- Turns a prosthetic thumb across the palm through a bronze wheel, and must hold it there with the motor off.
- Wheel: 32 teeth, cut right-handed, module 0.5, 20 degrees, 4.5 mm wide, axis 10.9 mm from the worm's. One turn of the worm moves it one tooth.
- Datum: the point on the worm's axis opposite the wheel's middle.
- Two 3 x 8 x 3 ball bearings, from 6.4 to 9.4 mm either side. Their inner rings are 4.6 mm outside.
- The part goes in endwise through the 8 mm bearing bore.
- On one side a spur gear with a 2 mm bore sits from 10 to 16 mm; its set screw is at 14.3 mm.
- Torque in: 27 mN m at about 210 rpm. A slip clutch limits the thrust to 150 N, either way.
- Greased, dry room. Five a year.

Holding without power decides the thread. The wheel's pitch diameter is 16 mm, so the centre distance leaves the worm 2 x 10.9 - 16 = 5.8 mm. A single start then has a lead angle of atan(0.5 / 5.8) = 4.9 degrees, and it locks as long as friction stays above about 0.08.

The thread is right-handed, 9 mm long and 6.8 mm outside, so it passes the 8 mm bore. Collars of 4.2 mm run out to the bearings and touch only their inner rings. Each passes the 150 N thrust to its bearing at about 22 MPa.

I turn thread and both 3 mm journals from 303 stainless in one chucking, so that they share an axis. The end steps down to 2 mm for the spur, with a milled flat 0.8 mm from the axis under its set screw.

CAD program (build123d, mm):

```python
"""Worm. Single start, right-handed; a lead angle under 5 degrees locks it."""

import math
from build123d import *

EDGE = 0.3  # lead-in chamfer
WORM_BEARING = (3, 8, 3)
WORM_MODULE = 0.5
WORM_PITCH_D = 5.8
WORM_L = 9
WORM_LEAD = math.pi * WORM_MODULE
BACKLASH = 0.08
PRESSURE_ANGLE = 20
SPUR_W = 2.2
SPUR_L = 6
SPUR_NOSE = 0.4
BOX_X = 10
SHOULDER_T = 0.6
COLLAR_D = 4.2
SMALL_MOTOR = (10, 43, 5.5, 2.7, 2, 9.5)  # body, length, threaded nose, its length, shaft, its reach
SMALL_FLAT = 0.8  # axis to the flat of a 2 mm shaft


def half_section(*corners):
    """A turned piece's outline, as (radius, z)."""
    with BuildSketch(Plane.XZ) as section:
        Polygon(*corners, align=None)
    return section.sketch


def plain_shaft(d, z0, z1):
    return [(0, z0), (d / 2 - EDGE, z0), (d / 2, z0 + EDGE), (d / 2, z1 - EDGE), (d / 2 - EDGE, z1), (0, z1)]


def block(x, y, z, mode=Mode.ADD):
    with Locations((min(x), min(y), min(z))):
        Box(*(abs(b - a) for a, b in (x, y, z)), align=Align.MIN, mode=mode)


WORM_TIP, WORM_ROOT = WORM_PITCH_D / 2 + WORM_MODULE, WORM_PITCH_D / 2 - 1.25 * WORM_MODULE
WORM_GAP = (WORM_LEAD + BACKLASH) / 2  # width of the groove on the pitch line
WORM_BUTT, WORM_END = BOX_X - SHOULDER_T, BOX_X + SPUR_L
WORM_SHOULDER = WORM_BUTT - WORM_BEARING[2]
WORM_PROFILE = [
    *plain_shaft(WORM_BEARING[0], -WORM_BUTT, 0)[:3], (WORM_BEARING[0] / 2, -WORM_SHOULDER), (COLLAR_D / 2, -WORM_SHOULDER),
    (COLLAR_D / 2, -WORM_L / 2), (WORM_TIP, -WORM_L / 2), (WORM_TIP, WORM_L / 2), (COLLAR_D / 2, WORM_L / 2), (COLLAR_D / 2, WORM_SHOULDER), (WORM_BEARING[0] / 2, WORM_SHOULDER),
    (WORM_BEARING[0] / 2, BOX_X - EDGE), (WORM_BEARING[0] / 2 - EDGE, BOX_X), (SMALL_MOTOR[4] / 2, BOX_X), *plain_shaft(SMALL_MOTOR[4], 0, WORM_END)[3:]]
WORM_FLAT_Z = BOX_X + SPUR_NOSE + SPUR_W

width = lambda r: WORM_GAP / 2 + (r - WORM_PITCH_D / 2) * math.tan(math.radians(PRESSURE_ANGLE))
with BuildPart() as turn:
    flanks = [(WORM_ROOT, -1), (WORM_TIP + 0.1, -1), (WORM_TIP + 0.1, 1), (WORM_ROOT, 1)]
    sweep(half_section(*[(r, side * width(r)) for r, side in flanks]), Helix(WORM_LEAD, WORM_LEAD, WORM_PITCH_D / 2), is_frenet=True)
with BuildPart() as worm:
    revolve(half_section(*WORM_PROFILE), Axis.Z)
    for k in range(-3, 4):
        add(Pos(0, 0, (k - 0.5) * WORM_LEAD) * turn.part, mode=Mode.SUBTRACT)
    block((SMALL_FLAT, WORM_TIP), (-WORM_TIP, WORM_TIP), (WORM_FLAT_Z, WORM_END), Mode.SUBTRACT)

result = worm.part
```
